- The last gear of a steering servo: turns the horn, drives the angle sensor and ends the travel.
- Datum: its axis, z 0 at the lower bearing's underside.
- Bearings 6 x 10 x 3: the lower at z 0 to 3, on a fixed 6 mm post; the upper at z 8.6 to 11.6, held in the cover.
- Driving pinion: 9 teeth, module 0.6, shift 0.2, tip 6.8, z 0 to 5.25, at 11.1 mm centres; reduction 3.11.
- Above that pinion turns a 15.1 mm wheel on the same axis, z 5.25 to 8.25.
- Sensor shaft from below: 3 mm, flats 2.2 apart, tip at z 6.3. No backlash allowed.
- Fixed stops, from z 5.5 up and 5.4 mm off the centre plane, have their faces 1.3 mm from the axis on the pinion's side, and must be met at ±90°.
- Horn: 25-tooth spline, 5.9 mm, z 12.5 to 16.5; 2.6 mm tapping screw.
- Loads: 0.75 N·m, with 75 N sideways at z 16.5.
- Walls at radius 9. 200,000 a year.

Wheel, shaft and spline are one moulding, so no joint has to carry 0.75 N·m. The ratio gives 28 teeth, 17.5 mm across and 5 mm wide. They carry 0.75 / 0.0084 = 89 N. PA6-GF30 bears this, though I estimate 95 MPa at the root if one tooth takes it all, so repeated stalls will wear it.

The lower bearing is pressed into the wheel on crush ribs, which puts it in the plane of the mesh. The shaft above is 5.99 mm, a push fit in the upper bearing.

The 15.1 mm wheel leaves 3.55 mm of radius beside it, so the collar is 6.7 mm across. The stop lug points away from that wheel. It is 2.6 mm wide and reaches radius 7.4, 2 mm past the stops' inner edge.

Four crush ribs grip the sensor's flats near the tip: no backlash, yet the shaft can rock. The horn screw gets a 2.2 mm hole, 8 mm deep. Three gates lie in dimples under the wheel.

The model, in CadQuery:

```python
"""Output gear. The lower bearing lies inside the wheel, in the plane of the mesh.

The solid's z 0 is the lower bearing's underside. SOCKET_END, SPLINE_TOP and the names in _Z are heights above the underside of the servo's case, where that z 0 is OUTPUT_Z, 25.5.
"""

import math
import cadquery as cq

DRAFT = 0.5
LEAD_IN = 0.3
CRUSH_R, CRUSH_H, CRUSH_RIBS = 0.3, 0.1, 12  # ribs that make a moulded fit tight: half of their height is crushed
BOSS_Z = 38
SEAT_Z = 34.1  # underside of the upper bearing
PINION = 9, 6.8, 4.35  # teeth, tip_d, root_d
WHEEL = 28, 17.5, 15.2
STAGE_4 = 0.6, 11.1, 0.2, 0.03, PINION, WHEEL  # module, centres, shift, backlash, pinion, wheel
PRESSURE_ANGLE = 20
PINION_THINNING = 0.015
END_PLAY, FACE_GAP = 0.15, 0.25  # along each shaft, and between wheels that overlap
GEAR_1_Z, GEAR_1_FACE, GEAR_2_FACE, OUTPUT_FACE = 22.2, 1, 1.8, 5
GEAR_2_Z = GEAR_1_Z + GEAR_1_FACE + FACE_GAP
OUTPUT_Z = GEAR_2_Z + GEAR_2_FACE + FACE_GAP  # gear 3 is the driving pinion with the wheel above it, and starts level with this part
GATES = 3
DIMPLE_FLOOR_D = 1.2
DIMPLE_DEPTH = 0.2
OUTPUT_GATE_R = 6.4
LUG_W, LUG_R, LUG_H = 2.6, 7.4, 2.6
SHAFT_D, SHAFT_PLAY, COLLAR_D = 6, 0.01, 6.7
SOCKET_END, SOCKET_PLAY, SOCKET_RIB_PITCH, SOCKET_RIB_L = 32.4, 0.2, 1.3, 1.8
SPLINE_TEETH, SPLINE_D, SPLINE_ROOT_D, SPLINE_TOP, SPLINE_CHAMFER = 25, 5.9, 5.3, 42, 0.25
HORN_HOLE, HORN_HOLE_DEPTH = 2.2, 8
BEARING_D = 10
BEARING_W = 3
RING_RELIEF_D, RING_RELIEF_H = 8.4, 0.1  # a shoulder touches one ring only
POT_SHAFT_D = 3
POT_FLATS = 2.2


def up(z):
    """Workplane for a feature that rises from z."""
    return cq.Workplane("XY", origin=(0, 0, z))


def polar(radius, degrees):
    return radius * math.cos(math.radians(degrees)), radius * math.sin(math.radians(degrees))


def involute(angle):
    return math.tan(angle) - angle


def tooth_outline(module, ring, thickness, first):
    """Involute spur teeth of that thickness on the reference circle, with full round roots; the first tooth points to the angle first."""
    teeth, tip_d, root_d = ring
    alpha, step = math.radians(PRESSURE_ANGLE), 360 / teeth
    base_r, tip_r, root_r = module * teeth / 2 * math.cos(alpha), tip_d / 2, root_d / 2

    def half(radius):
        return math.degrees(thickness / (module * teeth) + involute(alpha) - involute(math.acos(base_r / radius)))

    round_r = 0
    for _ in range(20):  # the round of the root touches both flanks
        centre_r = max(root_r + round_r, base_r)
        round_r = base_r * math.radians(step / 2 - half(centre_r))
    foot_r = math.hypot(base_r, max(math.sqrt(centre_r**2 - base_r**2) - round_r, 0))
    waist_r = foot_r + 0.4 * (tip_r - foot_r)
    outline = up(0).moveTo(*polar(foot_r, first - half(foot_r)))
    for k in range(teeth):
        at = first + k * step
        outline = (
            outline.threePointArc(polar(waist_r, at - half(waist_r)), polar(tip_r, at - half(tip_r)))
            .lineTo(*polar(tip_r, at + half(tip_r)))
            .threePointArc(polar(waist_r, at + half(waist_r)), polar(foot_r, at + half(foot_r)))
            .threePointArc(polar(root_r, at + step / 2), polar(foot_r, at + step - half(foot_r)))
        )
    return outline.close()


def pinion_thickness(module, shift):
    return module * (math.pi / 2 + 2 * shift * math.tan(math.radians(PRESSURE_ANGLE))) - PINION_THINNING


def wheel_outline(stage):
    module, centres, shift, backlash, pinion, wheel = stage
    alpha, teeth = math.radians(PRESSURE_ANGLE), pinion[0] + wheel[0]
    working = math.acos(module * teeth / 2 * math.cos(alpha) / centres)
    both = module * (math.pi + teeth * (involute(working) - involute(alpha))) - backlash
    return tooth_outline(module, wheel, both - pinion_thickness(module, shift), 180 + 180 / wheel[0])


def gate_dimples(radius, depth=DIMPLE_DEPTH):
    """The dimples that keep the gates' scars below the plane face."""
    dimple = cq.Solid.makeCone(DIMPLE_FLOOR_D / 2 + depth, DIMPLE_FLOOR_D / 2, depth)
    return up(0).polarArray(radius, 0, 360, GATES).eachpoint(lambda loc: dimple.moved(loc))


def bearing_seat():
    """The room of a bearing that is pressed in upward from z = 0, to a shoulder for its outer ring."""
    radius = (BEARING_D + CRUSH_H) / 2
    return (
        up(0)
        .circle(radius)
        .extrude(BEARING_W)
        .polarArray(radius + CRUSH_R - CRUSH_H, 180 / CRUSH_RIBS, 360, CRUSH_RIBS)
        .circle(CRUSH_R)
        .cutBlind(BEARING_W)
        .union(cq.Solid.makeCone(BEARING_D / 2 + LEAD_IN, BEARING_D / 2 - LEAD_IN, 2 * LEAD_IN))
        .union(up(0).circle(RING_RELIEF_D / 2).extrude(BEARING_W + RING_RELIEF_H))
    )


spline_z, tip, collar_top = BOSS_Z - OUTPUT_Z, SPLINE_TOP - OUTPUT_Z, SEAT_Z - END_PLAY - OUTPUT_Z

# spline
step = 360 / SPLINE_TEETH
flank = (SPLINE_ROOT_D, -0.42), (SPLINE_D, -0.14), (SPLINE_D, 0.14), (SPLINE_ROOT_D, 0.42)
gear = (
    up(spline_z)
    .polyline([polar(d / 2, (k + part) * step) for k in range(SPLINE_TEETH) for d, part in flank])
    .close()
    .extrude(tip - spline_z)
)
gear = gear.cut(
    cq.Workplane("XZ")
    .moveTo(SPLINE_D / 2 + SPLINE_CHAMFER, tip)
    .polygon(4, 4 * SPLINE_CHAMFER)
    .revolve(360, (0, 0, 0), (0, 1, 0))
)

# wheel, collar, seat of the upper bearing and stop lug
gear = (
    gear.union(up(collar_top).circle((SHAFT_D - SHAFT_PLAY) / 2).extrude(spline_z - collar_top))
    .union(up(OUTPUT_FACE).circle(COLLAR_D / 2).extrude(collar_top - OUTPUT_FACE, taper=DRAFT))
    .union(wheel_outline(STAGE_4).extrude(OUTPUT_FACE))
    .union(up(OUTPUT_FACE).rect(LUG_R, LUG_W, centered=(False, True)).extrude(LUG_H, taper=DRAFT))
)

# seat of the lower bearing, socket for the potentiometer, hole for the horn screw
socket_l = SOCKET_END - OUTPUT_Z - BEARING_W
socket = (
    up(BEARING_W)
    .circle((POT_SHAFT_D + SOCKET_PLAY) / 2)
    .extrude(socket_l)
    .intersect(up(BEARING_W).rect(2 * POT_SHAFT_D, POT_FLATS + CRUSH_H).extrude(socket_l))
)
socket_ribs = (
    up(SOCKET_END - OUTPUT_Z)
    .rarray(SOCKET_RIB_PITCH, POT_FLATS - CRUSH_H + 2 * CRUSH_R, 2, 2)
    .circle(CRUSH_R)
    .extrude(-SOCKET_RIB_L)
)  # four ribs grip the tip of the flats: no backlash, but the shaft can rock
gear = (
    gear.cut(bearing_seat())
    .cut(socket)
    .union(socket_ribs)
    .cut(up(tip).circle(HORN_HOLE / 2).extrude(-HORN_HOLE_DEPTH))
    .edges(cq.selectors.NearestToPointSelector((0, 0, tip)))
    .chamfer(0.1)
    .cut(gate_dimples(OUTPUT_GATE_R))
)

result = gear
```
